- Floor of a mobile lifter's rear half, joining rails, castors, cabinet and pump box. Ten a year, indoors.
- Datum: middle of the front edge; x across, y rearward, mm.
- Rails below: 50 wide at x ±250, y 0 to 446.
- Castor sockets: 39.7 spigots at (±215, 543). Wheels push up 310 N each at y 583.
- Cabinet: 550 x 278, from y 348; M8 at (±255, 418) and (±255, 564).
- Tray: M8 at (±236, 143), (±236, 303), (±205, 24).
- Pump box: M4 at (30, 71), (30, 155), (30, 175), (30, 311), (-128, 43), (-12, 43), (77, 43), (123, 43).
- Battery strap: M8 at (±185.5, 503). Four battery cradles stand around y 526.
- Cables: 25 grommet at (0, 386); M4 clips at (17, 38), (17, 268); M6 earth at (-200, 400).
- Bolts over the rails cannot be reached from below.

Nuts cannot be fitted over the rails, so the deck itself takes the threads. At 8 mm of S235, an M8 bolt gets a full diameter of thread.

That thickness also carries the castors, which stand behind the rails' ends. Each wheel's 310 N, about 140 mm beyond its rail, bends the plate with 43 N m, and only the rails hold it there. If a strip as wide as the rail, 50 mm, bore this alone, its 533 mm³ would see 81 MPa, about a third of S235's yield.

The plate is 550 x 628 mm, so the cabinet stands fully on it. Two windows of 172 x 270 mm under the tray save 5.8 kg. Between them an 84 mm web remains for the pump's and tank's screws and the cable clips. The front row of M4 threads lies 15 mm ahead of the windows.

The sockets enter 40 mm holes and are welded. The outline and large openings are laser-cut, and their edges broken with a brush because the plate is too large to tumble. Threads follow.

CAD program (CadQuery, mm):

```python
"""Deck."""

import math
import cadquery as cq

SIDES = (-1, 1)
EDGE_BREAK = 0.3  # brushed onto the cut edges of sheets that are too large for the tumbler


def circle_of(d, count, start=0):
    turns = [math.radians(start + 360 * k / count) for k in range(count)]
    return [(d / 2 * math.cos(a), d / 2 * math.sin(a)) for a in turns]


def corners(x, y):
    return [(i * x, j * y) for i in SIDES for j in SIDES]


WIDTH = 550
RAIL_L = 440
RAIL_CAP_T = 3
DECK_Y, DECK_L, DECK_T = 272, 628, 8
RAIL_Y = DECK_Y + RAIL_CAP_T + RAIL_L / 2
DECK_WINDOW, DECK_WINDOWS = (172, 270), [(s * 128, 465) for s in SIDES]  # lightening holes under the tray
CASTOR_X = 215
CASTOR_Y = 815
SOCKET_SPIGOT = 40
SHEET = 2
CLAMP_X = 236
CLAMP_SPAN = 160
CLAMP_BOLTS = [(x, RAIL_Y + y) for x, y in corners(CLAMP_X, CLAMP_SPAN / 2)]
TRAY_BOLTS = [(s * 205, 296) for s in SIDES]
BATTERY_W = 166  # 12 V 28 Ah
BATTERY_PLAY = 0.5
STRAP_Y = 775
STRAP_HALF = BATTERY_W + SHEET / 2 + BATTERY_PLAY
STRAP_BOLTS = [(s * (STRAP_HALF + 18), STRAP_Y) for s in SIDES]
CABINET_Y = 620
SOLE_FROM = 50
SOLE_TO = 228
CABINET_BOLTS = [(s * (WIDTH / 2 - 20), CABINET_Y + y) for s in SIDES for y in (SOLE_FROM + 20, SOLE_TO - 12)]
GROMMET_HOLE = 25
DECK_EARTH = (-200, 672)
# x, y, span and angle of each device
PUMP, TANK = (30, 385, 84, -90), (30, 515, 136, -90)
RESERVE, PUMP_RELAY = (-70, 315, 116, 0), (100, 315, 46, 0)
DECK_GROMMET = (0, 658)
CLIP_REACH = 17
DECK_CLIPS = [(0, 310), (0, 540)]


def lug_spots(device):
    device_x, device_y, span, angle = device
    return [(device_x + x, device_y + y) for x, y in circle_of(span, 2, angle)]


def on_deck(spots):
    return [(x, y - DECK_Y) for x, y in spots]


BOX_SPOTS = [p for device in (PUMP, TANK, RESERVE, PUMP_RELAY) for p in lug_spots(device)]

brushed = True

windows = (
    cq.Workplane("XY")
    .pushPoints(on_deck(DECK_WINDOWS))
    .rect(*DECK_WINDOW)
    .extrude(DECK_T)
    .edges("|Z")
    .fillet(25)
)

deck = (
    cq.Workplane("XY")
    .box(WIDTH, DECK_L, DECK_T, centered=(True, False, False))
    .edges("|Z")
    .fillet(4)
    .cut(windows)
    .faces(">Z")
    .workplane(origin=(0, 0, 0))
    .pushPoints(on_deck([(s * CASTOR_X, CASTOR_Y) for s in SIDES]))
    .hole(SOCKET_SPIGOT)
    .pushPoints(on_deck([DECK_GROMMET]))
    .hole(GROMMET_HOLE)
)
if brushed:
    deck = deck.faces("<Z or >Z").edges().chamfer(EDGE_BREAK)

# tapped holes, M8, M4 and M6
deck = (
    deck.faces(">Z")
    .workplane(origin=(0, 0, 0))
    .pushPoints(on_deck(CLAMP_BOLTS + TRAY_BOLTS + STRAP_BOLTS + CABINET_BOLTS))
    .hole(8)
    .pushPoints(on_deck(BOX_SPOTS + [(x + CLIP_REACH, y) for x, y in DECK_CLIPS]))
    .hole(4)
    .pushPoints(on_deck([DECK_EARTH]))
    .hole(6)
)

result = deck
```
